Please design the blade for the rotors that turn counter-clockwise, seen from above. Each such rotor has two, and an aircraft has two such rotors, so we need 400,000 a year.

The blade hinges on an upright shoulder screw, 5 mm from the rotor's axis. The shoulder is 2.8 mm thick and 2.4 mm long, between the motor's flat top and a 4.5 mm head. The blade must swing freely there: it folds back for the pocket and opens by spin alone.

A rotor lifts 0.47 N in hover at 6,400 rpm and 0.92 N at its limit of 9,000 rpm, shared by its two blades. At the rear rotor the aircraft's body begins 69 mm from the axis; stay 2 mm clear of it. The front rotor passes over the nose, whose roof lies 2.6 mm below the motor's top. Blades will hit twigs, walls and fingers.

Knocks decide the material. Polypropylene bends and springs back where a stiffer plastic would snap, and it is light, which keeps the pull on the hinge low.

The tip runs 61 mm from the hinge, so the rotor sweeps a radius of 66 mm. That uses nearly all the room, because a larger disc needs less power. The blade is widest, about 15.6 mm, near the middle of its length. Its pitch falls from about 19 degrees at 21 mm to 10 at the tip, since the tip moves faster. Edges are 0.6 mm thick so that they fill and don't cut. The tip's trailing corner is clipped.

The eye is 5.8 mm across with a 3.0 mm bore and is 2.2 mm high, which leaves 0.2 mm of play in all, both along and across the shoulder. At 9,000 rpm the blade's 0.7 g pull about 20 N. On the 6.2 mm² beside the bore that is 3.2 MPa.

The part in CadQuery (millimetres):

```python
"""Blade A."""

import cadquery as cq

BLADE_EYE = 5.8
BLADE_BORE = 3.0
BLADE_EYE_H = 2.2
BLADE_LIFT = 0.05
BLADE = [(1, 2.3, 1.2, -2.3, 1.2, 1.7, 0), (6, 4.6, 2.2, -4.1, 0.8, 1.5, 0.1), (11, 5.9, 3.1, -5.9, 0.5, 1.4, 0.3),
         (16, 6.3, 3.5, -7.3, -0.6, 1.3, 0.4), (21, 6.3, 3.6, -8.2, -1.5, 1.3, 0.5), (26, 6.1, 3.5, -8.7, -1.6, 1.2, 0.6),
         (31, 5.9, 3.4, -8.9, -1.3, 1.2, 0.6), (36, 5.5, 3.2, -8.7, -0.8, 1.2, 0.6), (41, 5, 3.1, -8.2, -0.2, 1.1, 0.5),
         (46, 4.4, 2.9, -7.4, 0.3, 1.1, 0.5), (51, 3.6, 2.8, -6.3, 0.8, 1.1, 0.4), (56, 2.8, 2.6, -4.9, 1.2, 1.1, 0.3),
         (61, 1.9, 2.5, -3.2, 1.6, 1.1, 0.1)]
BLADE_EDGE, TIP_CLIP = 0.6, 2.2


def aerofoil(x, y0, z0, y1, z1, thickness, camber):
    e, y, z = BLADE_EDGE / 2, (y0 + y1) / 2, (z0 + z1) / 2 + camber
    return (
        cq.Workplane("YZ", origin=(x, 0, 0))
        .moveTo(y0, z0 - e)
        .lineTo(y0, z0 + e)
        .spline([(y, z + thickness / 2), (y1, z1 + e)], parameters=[0, 0.5, 1], includeCurrent=True)
        .lineTo(y1, z1 - e)
        .spline([(y, z - thickness / 2), (y0, z0 - e)], parameters=[0, 0.5, 1], includeCurrent=True)
        .close()
        .val()
    )


def make_blade_a():
    """Turns counter-clockwise, seen from above. The origin lies on the hinge's axis, 5 mm from the rotor's, level with the motor's top; the blade points to +x."""
    tip, back = BLADE[-1][0], BLADE[-1][3]
    blade = cq.Workplane(obj=cq.Solid.makeLoft([aerofoil(*row) for row in BLADE]))
    clip = (
        cq.Workplane("XY", origin=(0, 0, -3))
        .polyline([(tip - 2 * TIP_CLIP, back - 1.5 * TIP_CLIP), (tip + 2, back - 1.5 * TIP_CLIP),
                   (tip + 2, back + TIP_CLIP + 2), (tip - TIP_CLIP / 2, back + TIP_CLIP / 4)])
        .close()
        .extrude(8)
    )
    eye = cq.Workplane("XY", origin=(0, 0, BLADE_LIFT)).circle(BLADE_EYE / 2).extrude(BLADE_EYE_H)
    bore = cq.Workplane("XY", origin=(0, 0, -1)).circle(BLADE_BORE / 2).extrude(5)
    return blade.cut(clip).union(eye).cut(bore)


result = make_blade_a()
```
